- The pump is filled through a port at its top, and this plug closes it. It also holds a vent screw that lets air out as the water rises.
- Datum: face of the port's boss, 33 mm across.
- Port: O-ring room 22.2 wide and 3.5 deep, mouth 23.6, then G 1/2 thread to 16 deep. O-ring 18 × 2.65.
- Vent screw: M10 thread 10 mm long, its upper end flush with the plug's top; below it a 7 mm pin with a 90° cone. The cone must close on a 4 mm edge, 18.35 mm below the thread's upper end.
- Two turns open the vent. Air passes the cone and enters a side hole in the pin.
- Water to 70 °C, 16 bar, 24 in test.
- One per pump, 5,000 a year.

Air has to pass through the plug itself, so I bore it from the top and let the bottom of the bore be the valve seat.

It is turned from 27 mm hexagon bar in 316. The head is 9 high, the O-ring neck 18 mm, which squeezes the cord by 21%, and the thread ends at 14, short of the port's 16, so that the head seats.

An 8.5 mm drill goes 17 mm deep, and its point leaves a 118° cone. A 4 mm hole runs on through the tip. The edge where the two meet lies 9.35 below the boss's face, just where the screw's cone arrives, so no separate seat has to be cut. At 24 bar the water lifts the screw with only 30 N.

The M10 thread is 12.5 deep. Below it the plain bore leaves 0.75 mm round the 7 mm pin for air. At the neck, 4 mm of wall remains outside the thread.

The model, in OpenSCAD:

```openscad
// Filling plug.

$fn = 96;

M10 = 10;
M10_DRILL = 8.5;
G_HALF = 20.955;
PLUG_AF = 27;
PLUG_H = 9;
PLUG_L = 14;
PLUG_NECK = 18;
GLAND_H = 3.5;
VENT_THREAD = 12.5;
VENT_SEAT = 17;
VENT_PORT = 4;
POINT = tan(31);  // a 90 degree cone beds on the port's edge
CHAMFER = 1.5;
eps = 0.01;

// A solid of revolution about z through corners [radius, z].
module turned(points) {
    rotate_extrude() polygon(points);
}

// A hexagon on z = 0 whose corners are turned off at both ends.
module hexagon(flats, height) {
    r = flats / 2 - 0.2;
    corner = flats / 10;
    intersection() {
        cylinder(h = height, d = flats / cos(30), $fn = 6);
        turned([
            [0, 0], [r, 0], [r + 2 * corner, corner],
            [r + 2 * corner, height - corner], [r, height], [0, height]
        ]);
    }
}

module make_plug() {
    hexagon(PLUG_AF, PLUG_H);
    turned([
        [0, -PLUG_L],
        [G_HALF / 2 - CHAMFER, -PLUG_L],
        [G_HALF / 2, -PLUG_L + CHAMFER],
        [G_HALF / 2, -GLAND_H],
        [PLUG_NECK / 2, -GLAND_H],
        [PLUG_NECK / 2, eps],
        [0, eps]
    ]);
}

seat = PLUG_H - VENT_SEAT;

module drill() {
    turned([
        [0, seat - POINT * M10_DRILL / 2], [M10_DRILL / 2, seat],
        [M10_DRILL / 2, PLUG_H + eps], [0, PLUG_H + eps]
    ]);
}

difference() {
    make_plug();
    drill();
    translate([0, 0, PLUG_H - VENT_THREAD])
        cylinder(h = VENT_THREAD + eps, d = M10);
    translate([0, 0, -PLUG_L - eps])
        cylinder(h = PLUG_L + PLUG_H + 2 * eps, d = VENT_PORT);
}
```
